A loose 4 mm valve disc needs a face to close against inside a threaded metal stud. This piece provides it.

- Datum: a shelf inside the stud. Above it the bore is 6 mm H7 and 4.6 mm deep, with a 25° lead-in at its mouth; below it the bore is 5 mm.
- The disc rises to the datum plane from below and may sit 0.15 mm off centre. It has a 0.9 mm hole in its middle that must stay open.
- Release air needs at least 5 mm² through the piece.
- Suction of 90 kPa pulls the piece toward the mouth with 2.5 N. No air may pass round it.
- The stud's wall is only 1.2 mm thick under its thread, so it can't take a hard wedge.
- Nothing may stand out of the mouth.
- 5 to 60 °C; 20,000 a year.

A plain press fit holds and seals in one step, without thread or glue. PA6 yields more than the thin metal wall round it would, so the fit doesn't burst the stud.

The outside is 6.10 ±0.04 mm in the 6 mm bore and grips over 3 mm of length. Above that it tapers to 5.95 mm, which gives the mould draft. I estimate that the loosest fit still holds 35 N after creep, against 2.5 N; this is to be tested warm.

The underside is flat and stops on the shelf. Its 3 mm hole gives 7.1 mm² for release air and leaves the disc at least 0.35 mm of overlap when off centre. A funnel of 5.5 mm at the top takes the press's punch.

The piece is gated across its bore, and the gate is drilled out from the funnel's side. The sealing face and the fit then carry no gate mark or weld line.

The part in CadQuery (millimetres):

```python
"""Valve seat."""

import math
import cadquery as cq

SEAT_BORE = 6
PRESS = 0.1  # on the diameter: it holds and seals the seat, which stops on the shelf
LEAD_L = 0.3  # height of the lead-in at the seat's underside
LEAD_ANGLE = 25
SEAT_H = 4.6
SEAT_GRIP_H = 3.3  # the press fit ends here and the rest is drafted
SEAT_TOP_D = 5.95
SEAT_D = 3
FUNNEL_D = 5.5
FUNNEL_DEPTH = 2.6
LEAD_W = LEAD_L * math.tan(math.radians(LEAD_ANGLE))
SEAT_OUTER_D = SEAT_BORE + PRESS

seat = (
    cq.Workplane("XZ")
    .polyline(
        [
            (SEAT_D / 2, 0),
            (SEAT_OUTER_D / 2 - LEAD_W, 0),
            (SEAT_OUTER_D / 2, LEAD_L),
            (SEAT_OUTER_D / 2, SEAT_GRIP_H),
            (SEAT_TOP_D / 2, SEAT_H),
            (FUNNEL_D / 2, SEAT_H),
            (SEAT_D / 2, SEAT_H - FUNNEL_DEPTH),
        ]
    )
    .close()
    .revolve(360, (0, 0, 0), (0, 1, 0))
)

result = seat
```
